- Holds the worm that turns one axis of a robot's camera head. The pan and tilt axes use the same part.
- Datum: wheel axis, wheel's mid-plane; x along the worm, y toward it, z up.
- Wheel: 63 across, 10 thick. Worm: 18 across and 24 long, at y 38, z 0. Its bearings, 8 × 19 × 6, lie at x 24 to 30 on both sides.
- Mounting face at z −17, with M5 threads at x ±16, y 52. A hub 56 across stands 11 out of that face, round the wheel axis.
- A 3 mm plate closes each bearing at x ±30, with M3 screws at y/z 52.5/8, 52.5/−6 and 29/9.
- The mesh must be adjustable by tenths of a millimetre at assembly.
- Thrust along the worm: up to 590 N either way.
- 120 a year.

Both bearings must share one line, or the worm binds. I mill the bracket as a U from one block of 6061, 60 × 32 × 30 mm, and ream the two bearing seats through both ears in a single pass.

The seats are plain through-bores, 0.02 mm under the bearings' size. Thrust goes outward into the closing plates. The bearing's centre lies 2.7 mm outside the triangle of each plate's three M3 screws, so the two at 52.5/−6 and 29/9 take about 360 N each, and at the third the plate is pressed on to the ear. Even a soft stainless M3 (210 MPa on 5 mm²) yields only at 1050 N, so they hold. The ears are 8 mm thick, which gives those screws 7 mm of thread.

The 44 mm gap between the ears clears the worm and lets the wheel reach in. The ears' inner corners lie 33.3 mm from the wheel's axis, against its 31.5 mm radius. The base is 7 mm thick and passes 1 mm under the worm. A scallop of 30 mm radius in its edge leaves 2 mm round the hub.

Two 5.5 mm holes take the M5 screws. Their play of 0.25 mm each way is the adjustment: the bracket is slid until the worm meshes, then tightened.

CAD program (build123d, mm):

```python
"""Worm bracket."""

from build123d import *

PAN_HUB_D = 56
MODULE = 1
TEETH = 60
WORM_PITCH_D = 16
WORM_SEAT = 19
WORM_Y = (MODULE * TEETH + WORM_PITCH_D) / 2
STAGE_DROP, STAGE_X, STAGE_Y, STAGE_EAR, STAGE_TOP, STAGE_BASE = 17, 30, (25, 57), 8, 13, 7
STAGE_SCREWS, EAR_SCREWS = (16, 52), ((52.5, 8), (52.5, -6), (29, 9))
CLEAR = {2: 2.4, 3: 3.4, 4: 4.5, 5: 5.5, 6: 6.6, 8: 9, 10: 11}
PRESS = 0.02  # by which a bearing's seat in aluminium is under its ring (N7)
UP = (0, 0, 1)
LEFT = (1, 0, 0)
FRONT = (0, -1, 0)
BACK = (0, 1, 0)
ABOVE, BELOW = (Align.CENTER, Align.CENTER, Align.MIN), (Align.CENTER, Align.CENTER, Align.MAX)
FLIP = Rot(180, 0, 0)
SIDES = (1, -1)


def at(origin, z=UP, x=None):
    return Location(Plane(origin, x_dir=x, z_dir=z))


def each(frames, places):
    return [frame * place for frame in frames for place in places]


def sunk(places, depth):
    return [place * Pos(0, 0, -depth) for place in places]


STAGE_HOLES = [Pos(side * STAGE_SCREWS[0], STAGE_SCREWS[1], STAGE_BASE - STAGE_DROP) for side in SIDES]
WORM = at((0, WORM_Y, 0), LEFT, FRONT)
EAR_FACES = [at((side * STAGE_X, 0, 0), LEFT, BACK) for side in SIDES]
EAR_HOLES = [Pos(y, z) for y, z in EAR_SCREWS]


def drill(places, d, depth, above=0):
    """Holes that go in against each place's z."""
    with Locations(*sunk(places, -above)):
        Cylinder(d / 2, depth + above, align=BELOW, mode=Mode.SUBTRACT)


def lead_in(places, d):
    """The chamfer at a bore's mouth."""
    with Locations(*places):
        Cone(d / 2 - 0.1, d / 2 + 0.5, 0.6, align=BELOW, mode=Mode.SUBTRACT)


def block(length, width, start, end, radius=0, place=(0, 0), mode=Mode.ADD):
    """An upright block between two heights."""
    with BuildSketch(Plane.XY.offset(start)) as plan:
        with Locations(place):
            RectangleRounded(length, width, radius) if radius else Rectangle(length, width)
    extrude(plan.sketch, amount=end - start, mode=mode)


def boss(d, start, end, places=((0, 0),), mode=Mode.ADD):
    with Locations(*places), Locations((0, 0, start)):
        Cylinder(d / 2, end - start, align=ABOVE, mode=mode)


with BuildPart() as bracket:
    block(2 * STAGE_X, STAGE_Y[1] - STAGE_Y[0], -STAGE_DROP, STAGE_TOP, place=(0, sum(STAGE_Y) / 2))
    block(2 * (STAGE_X - STAGE_EAR), 200, STAGE_BASE - STAGE_DROP, STAGE_TOP, mode=Mode.SUBTRACT)
    boss(PAN_HUB_D + 4, -STAGE_DROP, STAGE_TOP, mode=Mode.SUBTRACT)
    drill([WORM * Pos(0, 0, STAGE_X)], WORM_SEAT - PRESS, 2 * STAGE_X)
    lead_in([WORM * Pos(0, 0, STAGE_X), WORM * Pos(0, 0, -STAGE_X) * FLIP], WORM_SEAT)
    drill(each(EAR_FACES[:1], EAR_HOLES), 3, 2 * STAGE_X)
    drill(STAGE_HOLES, CLEAR[5], STAGE_BASE)  # their play sets the worm's mesh

result = bracket.part
```
